Job: take torque from a thin gear cup and bring it out to the customer's hub. Zero is the face where the cup's boss bears, forward positive.

- Cup boss: 16 mm across, 5 mm centre bore. Six M2.5 screws and two 2 mm spring pins on a 10.5 mm circle, pins at 90 and 270°, screws at 0, 180 and 55° either side. The pins go 6 mm in.
- Two 17 x 26 x 5 bearings, inner rings at 4.55 to 9.55 and 20.95 to 25.95 mm; touch these only inside 19.9 mm diameter. An M17 x 1 nut clamps them from behind.
- A fixed ring, bored 20.2 mm, surrounds the shaft from 26.5 to 28 mm. A 10 mm lip seal follows, to 31 mm.
- Hub: 10 mm bore, 20 mm long, two set screws at right angles. The shaft ends at 59 mm.

Worst loads: 11 N m, 180 N across at 48 mm, 200 N inward. We make 3,000 a year.

Notches aside, the shaft is weakest where the hub's flats begin. Taken there as a 9 mm round, 11 N m gives 77 MPa of shear and 180 N about 27 MPa of bending, 136 MPa together. Notches raise that, so I use 42CrMo4, bought at 30 HRC with a yield near 650 MPa; no heat treatment follows turning.

The two flats are 0.5 mm deep and 21.5 mm long, a little more than the hub. The shaft is ground to 10 mm, which also suits the seal's lip.

The 17 mm journal ends at a shoulder 19.5 mm across, which touches only the inner ring. It is 1.5 mm thick and stops 0.5 mm short of the seal. The thread for the nut is at the rear, so both bearings go on from that side.

A 4.99 mm stub centres the cup. The screw holes are tapped 5.5 mm deep, the pin holes reamed 6.3 mm. Both ends have centre holes for grinding.

The part in build123d (millimetres):

```python
"""Output shaft. From the face that takes the cup (z = 0): thread for the nut, journal 17 js5, shoulder, shaft end."""

from math import cos, radians, sin, tan
from build123d import *

REAR_LENGTH, STACK_LENGTH, FRONT_LENGTH, RING_LENGTH = 13.5, 15, 10.5, 18.5
NECK_LENGTH = 23
FLANGE_LENGTH = 8.5
PILOT_HEIGHT = 3
SHAFT_D, SHAFT_LENGTH, FLAT_LENGTH, FLAT_DEPTH = 10, 27, 21.5, 0.5  # 10 h7 with two flats at 90 degrees
EDGE, LEAD_IN = 0.3, 0.4  # broken edges; fillet where the 10 mm shaft meets its shoulder
SHAFT_CENTRE, STUB_CENTRE = 1.8, 1.2  # depths of the centre holes
X_STACK = REAR_LENGTH
X_FRONT = X_STACK + STACK_LENGTH
X_GEAR = X_FRONT + FRONT_LENGTH
X_NECK = X_GEAR + RING_LENGTH
X_FLANGE = X_NECK + NECK_LENGTH
X_FACE = X_FLANGE + FLANGE_LENGTH
X_TIP = X_FACE + PILOT_HEIGHT + SHAFT_LENGTH
RELIEF_WIDTH = 0.9
RELIEF_DEPTH = 0.15
MOTOR_PILOT_HEIGHT = 4
CUP_LENGTH = 14.2
CUP_BOSS_LENGTH = 2
X_TEETH = X_GEAR + MOTOR_PILOT_HEIGHT + 1
X_CUP = X_TEETH - 0.2
X_HUB = X_CUP + CUP_LENGTH + CUP_BOSS_LENGTH
OUTPUT_BEARING = (17, 26, 5)  # 6803 2RS, a pair in O arrangement
STUB_D, STUB_LENGTH, STUB_PLAY = 5, 3.5, 0.01
CUP_SCREW = 2.5
CUP_SCREW_CIRCLE = 10.5
CUP_SCREW_PITCH, CUP_DOWEL_HEIGHT = 55, 2  # two rows of three screws, with a dowel in each gap
DOWEL_D = 2
DOWEL_LENGTH = 8
DOWEL_CORE = 1.8
HUB_THREAD_DEPTH, HUB_DRILL_DEPTH = 5.5, 7.5
INNER_ABUTMENT = 19.5
PRELOAD_OFFSET = 0.09  # the spacer between the bearings' inner rings is so much shorter than the one between their outer rings; it is picked in steps of 0.01 for 100 to 200 N of preload
SHAFT_THREAD, SHAFT_PITCH, SHAFT_THREAD_LENGTH, SHAFT_THREAD_RELIEF = OUTPUT_BEARING[0], 1, 3.4, 1.6  # M17 x 1
SHOULDER_LENGTH, SHOULDER_RECESS = 1.5, 0.5
PILOT_SEAT_LENGTH = 2.5
X_SHOULDER = X_FACE - PILOT_SEAT_LENGTH - SHOULDER_RECESS


def polar(r, angle):
    return r * cos(radians(angle)), r * sin(radians(angle))


def radial(angle, r, z=0):
    """A plane at r from the axis that faces outward; its x runs round the axis and its y along it."""
    return Plane((*polar(r, angle), z), x_dir=(*polar(1, angle + 90), 0), z_dir=(*polar(1, angle), 0))


def half_section(points):
    """The (r, z) outline of a turned piece."""
    with BuildSketch(Plane.XZ) as section:
        Polygon(*points, align=None)
    return section.sketch


def centre_hole(z, depth, way=1):
    """The end of a shaft's outline: the 60 degree hole for a centre; way is -1 at the lower end."""
    return [(depth * tan(radians(30)), z), (0, z - way * depth)]


def drill_shape(d, depth, mouth_d, mouth_depth):
    """A blind hole that runs from z = 0 toward -z and ends in the drill's point; its mouth is tapped or reamed."""
    with BuildPart() as hole:
        revolve(half_section([(0, 0), (mouth_d / 2, 0), (mouth_d / 2, -mouth_depth), (d / 2, -mouth_depth), (d / 2, -depth), (0, -depth - d / 2 / tan(radians(59)))]), Axis.Z)
    return hole.part


def tapped_hole(d, drilled, tapped):
    return drill_shape(d - PITCH[d], drilled, d, tapped)


UP = (Align.CENTER, Align.CENTER, Align.MIN)
PITCH = {2: 0.4, 2.5: 0.45, 3: 0.5, 4: 0.7}
CUP_HOLES = [polar(CUP_SCREW_CIRCLE / 2, row + k * CUP_SCREW_PITCH) for row in (0, 180) for k in (-1, 0, 1)]
CUP_DOWELS = [polar(CUP_SCREW_CIRCLE / 2, a) for a in (90, 270)]
DOWEL_DRILLED, DOWEL_REAMED = DOWEL_LENGTH - CUP_DOWEL_HEIGHT + 1, DOWEL_LENGTH - CUP_DOWEL_HEIGHT + 0.3
OUTPUT_LENGTH, JOURNAL_FROM, JOURNAL_END = X_TIP - X_HUB, SHAFT_THREAD_LENGTH + SHAFT_THREAD_RELIEF, X_SHOULDER - PRELOAD_OFFSET / 2 - X_HUB
SHOULDER_END, THREAD_RELIEF_D = JOURNAL_END + SHOULDER_LENGTH, SHAFT_THREAD - 1.4 * SHAFT_PITCH
FLAT_ANGLES, TIP_CHAMFER = (90, 180), 0.8

stub, thread, relief = (STUB_D - STUB_PLAY) / 2, SHAFT_THREAD / 2, THREAD_RELIEF_D / 2
journal, shoulder, r = OUTPUT_BEARING[0] / 2, INNER_ABUTMENT / 2, SHAFT_D / 2
with BuildPart() as shaft:
    revolve(half_section([*centre_hole(-STUB_LENGTH, STUB_CENTRE, -1)[::-1], (stub - EDGE, -STUB_LENGTH), (stub, EDGE - STUB_LENGTH), (stub, 0),
                          (relief, 0), (thread, thread - relief), (thread, SHAFT_THREAD_LENGTH), (relief, SHAFT_THREAD_LENGTH), (relief, JOURNAL_FROM),
                          (journal, JOURNAL_FROM), (journal, JOURNAL_END - RELIEF_WIDTH), (journal - RELIEF_DEPTH, JOURNAL_END - RELIEF_WIDTH),
                          (journal - RELIEF_DEPTH, JOURNAL_END), (shoulder, JOURNAL_END), (shoulder, SHOULDER_END - EDGE), (shoulder - EDGE, SHOULDER_END), (r, SHOULDER_END),
                          (r, OUTPUT_LENGTH - TIP_CHAMFER), (r - TIP_CHAMFER, OUTPUT_LENGTH), *centre_hole(OUTPUT_LENGTH, SHAFT_CENTRE)]), Axis.Z)
    fillet([e for e in shaft.edges().filter_by(GeomType.CIRCLE).filter_by_position(Axis.Z, SHOULDER_END, SHOULDER_END) if abs(e.radius - r) < 0.01], LEAD_IN)
    with Locations([radial(a, r - FLAT_DEPTH, OUTPUT_LENGTH - FLAT_LENGTH / 2) for a in FLAT_ANGLES]):
        Box(SHAFT_D, FLAT_LENGTH, 1, align=UP, mode=Mode.SUBTRACT)
    with Locations(CUP_HOLES):
        add(tapped_hole(CUP_SCREW, HUB_DRILL_DEPTH, HUB_THREAD_DEPTH), rotation=(180, 0, 0), mode=Mode.SUBTRACT)
    with Locations(CUP_DOWELS):
        add(drill_shape(DOWEL_CORE, DOWEL_DRILLED, DOWEL_D, DOWEL_REAMED), rotation=(180, 0, 0), mode=Mode.SUBTRACT)

result = shaft.part
```
